Three of these plates, stacked 55.5 mm high, keep seven 50 ml tubes upright in a centrifuge bucket; the tubes' weight rests on a separate base. The rotor turns at 5,300 rpm, and the middles of the three plates then lie 133, 152 and 170 mm from its axis. From the plate's centre, the tubes stand at the middle, at 46 mm to either end, and at 29 mm across by 23 mm along in each quarter. Each hole must measure 30.2 to 31 mm. The bucket's cavity is 135 × 106 mm. Two handle legs, 19 mm wide, pass through between 44 and 48 mm from the centre and must spring outward by 1.5 mm. Barbs on their inner sides, 8 mm wide and up to 1.5 mm proud, catch each plate 6 mm below its top face. Users take the plates apart to wash and autoclave them, then restack them in any order. The yearly need is 3,600.

The plate guides the tubes and, at speed, also bears the plates above it. Three plates of about 45 g, each at 4,200 to 5,300 times its weight, press on the base with about 6 kN. Over the lowest plate's face, about 2,100 mm², that is 3 MPa, and PP yields at about 30 MPa. So plain PP is strong enough, and it moulds well in colour and bears the autoclave.

Each plate is 18.5 mm high and parted at half height, with 0.7° draft both ways. A hole that is 30.3 mm in the middle then opens to only 30.53 mm at the faces, before a 0.6 mm lead-in for the tube.

Instead of a solid plate there are rings with 2.5 mm walls, bridged to their neighbours inside a common rim. That keeps the walls even and lets water drain. The rim is about 105 mm wide, so it drops into the cavity with a little play.

The leg slots are 5.95 mm wide, which leaves 1.8 mm behind a 4 mm leg for it to spring. Catches 6.5 mm deep give the barbs 0.5 mm of play. They are cut in both faces, so a plate fits either way up.

The model, in build123d:

```python
"""Tier 50."""

from functools import cache
from build123d import *

BREAK = 0.5  # the usual chamfer
TIER_H = 18.5
DRAFT = 0.7
LEAD_IN = 0.6
TAB_W = 19
TAB_T = 4
TAB_AT = 44
HOOK, HOOK_W, HOOK_H, PLAY = 1.5, 8, 6, 0.15  # the top barbs, which hold the whole stack on the handle
CATCH = (2 * (HOOK + PLAY), HOOK_W + 4 * PLAY)
SLOT = (TAB_T + HOOK + 3 * PLAY, TAB_W + 4 * PLAY)  # a leg has room to spring outward
SLOTS = [(side * (TAB_AT - PLAY + SLOT[0] / 2), 0) for side in (-1, 1)]
HOLE_50, WALL_50 = 30.3, 2.5  # tube 50 hole
PLACES_50 = [(0, 0), (0, 46), (0, -46), *[(x, y) for x in (-29, 29) for y in (-23, 23)]]
RIM_50 = [(52.6, 0, 60), (51.8, 11, 10), (45.7, 33.5, 17.5), (0, 69, 17.5)]
UP = (Align.CENTER, Align.CENTER, Align.MIN)


def rounded(corners):
    """A face from its corners, (x, y) or (x, y, radius)."""
    with BuildSketch(mode=Mode.PRIVATE) as face:
        Polygon(*[corner[:2] for corner in corners], align=None)
        for x, y, *radius in corners:
            if radius:
                fillet(face.vertices().sort_by_distance((x, y))[0], *radius)
    return face.face()


def quartered(corners):
    """A face that is symmetric about both axes, from the corners of its first quarter."""
    half = corners + [(-x, y, r) for x, y, r in corners[::-1] if x]
    return rounded(half + [(x, -y, r) for x, y, r in half[::-1] if y])


def tier(rim, places, hole, wall):
    """Rings round the tubes, bridged to their neighbours, in a rim with two slots for the handle's legs. It is alike from both sides."""
    outline, catches = quartered(rim), [(side * TAB_AT, 0, TIER_H / 2 - HOOK_H - BREAK) for side in (-1, 1)]
    with BuildSketch() as cells:
        offset(outline, -wall)
        with Locations(*places):
            Circle(hole / 2 + wall, mode=Mode.SUBTRACT)
        for a, b in [(Vector(a), Vector(b)) for a in places for b in places if a < b]:
            if (a - b).length < hole + 3 * wall:
                SlotCenterPoint((a + b) / 2, a, wall, mode=Mode.SUBTRACT)
        with Locations(*SLOTS):
            Rectangle(SLOT[0] + 4 * HOOK, SLOT[1] + 2 * wall, mode=Mode.SUBTRACT)
    with BuildPart() as part:
        with BuildSketch():
            add(outline)
            add([Face(cell.outer_wire().offset_2d(-BREAK).offset_2d(BREAK)) for cell in cells.faces() if cell.area > 2 * wall**2], mode=Mode.SUBTRACT)
            with Locations(*places):
                Circle(hole / 2, mode=Mode.SUBTRACT)
            with Locations(*SLOTS):
                Rectangle(*SLOT, mode=Mode.SUBTRACT)
        extrude(amount=TIER_H / 2)
        with Locations(*catches):
            Box(*CATCH, TIER_H, align=UP, mode=Mode.SUBTRACT)
        draft(part.faces() - part.faces().filter_by(Axis.Z), Plane.XY, DRAFT)
        chamfer([edge for edge in part.edges().group_by(Axis.Z)[-1] if edge.is_closed], LEAD_IN)
        mirror(about=Plane.XY)
    return part.part


@cache
def make_tier_50():
    return tier(RIM_50, PLACES_50, HOLE_50, WALL_50)


result = make_tier_50()
```
